The frame of a prosthetic forearm has assembly screws showing on its underside. A removable cover hides them, and the wearer swaps it for other colours. 120 a year.

Datum: wrist centre; x to the elbow, y to the palm side, z to the thumb side.
- Frame skin, ovals by half width/bottom/top: x=6, 18.5/−24.5/23; x=50, 20.5/−26/25.5; x=90, 23.5/−27.5/28.
- Frame's front edge, x/z: 17/−40, 15/−27, 10.5/−22, 17/−15.
- Screws to hide: x=23.5, z=−17, on both flanks.
- Other covers begin above z=−9 and behind x=94.
- Flush in the skin are four 6 × 1 mm magnets: at x=22, 152 degrees from the top, and x=74, 143 degrees, both ways round.
- Holes of 3.4 mm at x=40, y=±7.
- Comes off downward by hand; must survive knocks and sleeves.

The cover follows a doubly curved skin and changes with the wearer, so it is printed in nylon powder and painted; a mould would serve one arm shape.

It is a 2 mm shell that stands 0.15 mm off the frame, which leaves room for paint. Its upper edges stop at z=−14. That covers the screws at −17 and stays below the frame's widest line, so the shell pulls straight down without gripping the flanks.

Four pockets, 6.3 mm wide and about 1 mm deep, take magnets that meet those in the frame. Between 0.8 and 1.1 mm of nylon remains over them, so nothing shows outside. Magnets resist a pull but slide easily, so two 3 mm pegs enter the frame's holes and take the sideways push of a sleeve.

The outer edge is rounded by 0.9 mm, so that cloth does not catch on it.

The model, in build123d:

```python
"""Hatch."""

import math
from collections import namedtuple
from functools import cache
from build123d import *

FOREARM_ROWS = [(6, 18.5, -24.5, 23), (50, 20.5, -26, 25.5), (90, 23.5, -27.5, 28), (130, 27, -30.5, 31), (168, 30, -32.5, 34), (185, 32, -33, 37),
                (205, 34.5, -36, 44), (222, 35, -36.5, 56), (235, 33.5, -31.5, 61), (245, 31.5, -19, 62), (251, 30.5, -8.5, 62)]  # x, half width, bottom, top
PANEL = 2
PANEL_GAP = 0.15
PANEL_EDGE = 0.9
CUFF_EDGE = [(17, -40), (15, -27, 5), (10.5, -22, 3), (17, -15, 3), (17, 0, 10), (12, 14, 10), (12, 40)]
HATCH = [(0, -40), (0, -14), (77, -14, 4), (87, -27, 8), (88, -40)]
CUFF_PANEL = [(0, 40), (0, -9), (53, -9, 3), (41, 8, 15), (37, 20, 10), (37, 40)]
TOP_PANEL = [(38.5, 45), (38.5, 20, 10), (46, 11, 10), (53, 2, 3), (166, 2, 4), (174, 20, 15), (176, 45)]
SIDE_PANEL = [(101, -45), (99, -26, 10), (94, -14, 3), (177, -15, 4), (181, -30, 10), (180, -45)]
ELBOW_CAP = [(188, -50), (189, -28, 10), (186, -13, 3), (226, -14, 30), (262, -11), (262, -50)]
ELBOW_EDGE = [(195, 70), (198, 42, 10), (216, 27, 30), (235, 2, 30), (245, -14, 10), (252, -30), (252, -50)]
Panel = namedtuple("Panel", "shape side magnets pegs")
PANELS = {"Hatch": Panel(HATCH, -1, [(22, 152), (74, 143)], [(40, 7)]), "Cuff": Panel(CUFF_PANEL, 1, [(17.5, 50), (32.5, 42)], [(14.8, 7)]),
          "Top": Panel(TOP_PANEL, 1, [(66, 42), (110, 40), (152, 34)], [(124, 14)]), "Side": Panel(SIDE_PANEL, -1, [(104, 137), (160, 147)], [(146, 15)]), "Cap": Panel(ELBOW_CAP, -1, [], [])}
MAGNET_D, MAGNET_T, PEG_D = 6, 1, 3
INDEX_X = 30
INDEX_T = 3


def even(rows, count):
    """Rows at even steps, on curves that pass through the given ones and never overshoot them."""
    steps = [max(abs(v - u) for u, v in zip(a, b)) for a, b in zip(rows, rows[1:])]
    rates = [[(v - u) / h for u, v in zip(a, b)] for a, b, h in zip(rows, rows[1:], steps)]
    slopes = [rates[0], *([2 * p * q / (p + q) if p * q > 0 else 0 for p, q in zip(a, b)] for a, b in zip(rates, rates[1:])), rates[-1]]
    out = []
    for i in range(count):
        s, k = i * sum(steps) / (count - 1), 0
        while k < len(steps) - 1 and s > steps[k]:
            s, k = s - steps[k], k + 1
        t, h = s / steps[k], steps[k]
        out.append([(1 + 2 * t) * (1 - t) ** 2 * a + t * (1 - t) ** 2 * h * p + t * t * (3 - 2 * t) * b + t * t * (t - 1) * h * q
                    for a, b, p, q in zip(rows[k], rows[k + 1], slopes[k], slopes[k + 1])])
    return out


def closed_curve(points):
    return Wire([Edge.make_spline([Vector(p) for p in points], periodic=True, parameters=list(range(len(points) + 1)))])


def oval(centre, u, v, count=12):
    """An oval with the half axes u and v."""
    return closed_curve([centre + u * math.cos(math.tau * k / count) + v * math.sin(math.tau * k / count) for k in range(count)])


def sleeve(rows, grow, count):
    """A smooth solid along X through oval rows, grown square to its skin."""
    rows, wires = even(rows, count), []
    for k, (x, half, low, high) in enumerate(rows):
        a, b = rows[max(k - 1, 0)], rows[min(k + 1, count - 1)]
        half, low, high = (rows[k][i] + way * grow * math.hypot(1, (b[i] - a[i]) / (b[0] - a[0])) for i, way in ((1, 1), (2, -1), (3, 1)))
        wires.append(oval(Vector(x, 0, (low + high) / 2), Vector(0, 0, (high - low) / 2), Vector(0, half, 0)))
    return Solid.make_loft(wires)


@cache
def forearm_skin(grow=0.0):
    return sleeve(FOREARM_ROWS, grow, 22)


def outline(corners):
    """A face in the XY plane from corners (x, y) or (x, y, radius)."""
    points, ends = [Vector(c[0], c[1]) for c in corners], []
    for k, (c, p) in enumerate(zip(corners, points)):
        u, v = (points[k - 1] - p).normalized(), (points[(k + 1) % len(points)] - p).normalized()
        if len(c) < 3:
            ends.append((p, None, p))
            continue
        half = math.radians(u.get_angle(v)) / 2
        ends.append((p + u * c[2] / math.tan(half), p + (u + v).normalized() * c[2] * (1 / math.sin(half) - 1), p + v * c[2] / math.tan(half)))
    edges = []
    for k, (a, mid, b) in enumerate(ends):
        edges += [Edge.make_three_point_arc(a, mid, b)] if mid is not None else []
        edges += [Edge.make_line(b, ends[(k + 1) % len(ends)][0])] if (b - ends[(k + 1) % len(ends)][0]).length > 1e-6 else []
    face = Face(Wire(edges))
    return face if face.normal_at().Z > 0 else -face


def slab_z(corners, z0, z1):
    return Solid.extrude(outline(corners).moved(Pos(0, 0, z0)), (0, 0, z1 - z0))


def slab_y(corners, y0=-60, y1=60):
    """An outline in x and z, drawn out along Y."""
    return Solid.extrude(outline(corners).moved(Pos(0, y0, 0) * Rot(90, 0, 0)), (0, y1 - y0, 0))


def block(x0, x1, y0, y1, z0, z1):
    return Solid.make_box(x1 - x0, y1 - y0, z1 - z0, Plane(origin=(x0, y0, z0)))


def rod(start, end, d):
    start, end = Vector(start), Vector(end)
    return Solid.make_cylinder(d / 2, (end - start).length, Plane(start, z_dir=end - start))


def polar(radius, degrees):
    return radius * math.cos(math.radians(degrees)), radius * math.sin(math.radians(degrees))


def ahead_of(edge):
    """All that lies on the hand's side of a side outline."""
    return slab_y([(-120, edge[0][1]), *edge, (-120, edge[-1][1])])


def on_forearm(x, degrees, grow):
    """A plane that touches the forearm's skin, so many degrees from its top toward the palm side."""
    def point(x, degrees):
        rows = even(FOREARM_ROWS, 250)
        a, b = next((a, b) for a, b in zip(rows, rows[1:]) if b[0] >= x)
        _, half, low, high = (u + (v - u) * (x - a[0]) / (b[0] - a[0]) for u, v in zip(a, b))
        return Vector(x, polar(half, degrees)[1], (low + high) / 2 + polar((high - low) / 2, degrees)[0])

    along, around = point(x + 1, degrees) - point(x - 1, degrees), point(x, degrees + 1) - point(x, degrees - 1)
    return Plane(point(x, degrees), x_dir=along, z_dir=along.cross(around)).offset(grow)


def magnet_planes(name):
    return [on_forearm(x, way * degrees, PANEL_GAP / 2) for x, degrees in PANELS[name].magnets for way in (1, -1)]


def both_sides(solids):
    return [s for solid in solids for s in (solid, solid.mirror(Plane.XZ))]


def pegs(name, d):
    """The pegs that locate a panel, or their holes."""
    p, out = PANELS[name], []
    for x, y in p.pegs:
        z = next(q.origin.Z for q in (on_forearm(x, a if p.side > 0 else 180 - a, 0) for a in range(0, 90, 2)) if q.origin.Y >= y)
        out.append(rod((x, y, z - p.side * (2.2 + d - PEG_D) * 1.3), (x, y, z + p.side * (1.3 + 6 * (d - PEG_D))), d))
    return both_sides(out)


name = "Hatch"

p, thick = PANELS[name], PANEL * (0.75 if name == "Cap" else 1)
with BuildPart() as region:
    add(slab_y(p.shape))
    add(ahead_of(ELBOW_EDGE), mode=Mode.INTERSECT)
    add(ahead_of(CUFF_EDGE), mode=Mode.SUBTRACT)
with BuildPart() as part:
    add(forearm_skin(thick + PANEL_GAP) & region.part)
    outside = max(part.faces().filter_by(GeomType.BSPLINE), key=lambda face: face.area)
    fillet(outside.edges(), PANEL_EDGE * thick / PANEL)
    add(forearm_skin(PANEL_GAP), mode=Mode.SUBTRACT)
    if p.pegs:
        add(pegs(name, PEG_D))
    if p.magnets:
        add([q.location * rod((0, 0, -1), (0, 0, MAGNET_T), MAGNET_D + 0.3) for q in magnet_planes(name)], mode=Mode.SUBTRACT)
    if name == "Cuff":  # below its widest line it is relieved, so that it lifts off
        (x0, half0, *_), (x1, half1, *_) = FOREARM_ROWS[:2]
        flank = [(x, half0 + (half1 - half0) * (x - x0) / (x1 - x0) + PANEL_GAP + 0.1) for x in (0, 60)]
        add(slab_z(flank + [(x, -y) for x, y in flank[::-1]], -12, 0), mode=Mode.SUBTRACT)
        add(block(INDEX_X - 1.3, INDEX_X + INDEX_T + 1.3, -4.8, 4.8, 15, 40), mode=Mode.SUBTRACT)

result = part.part
```
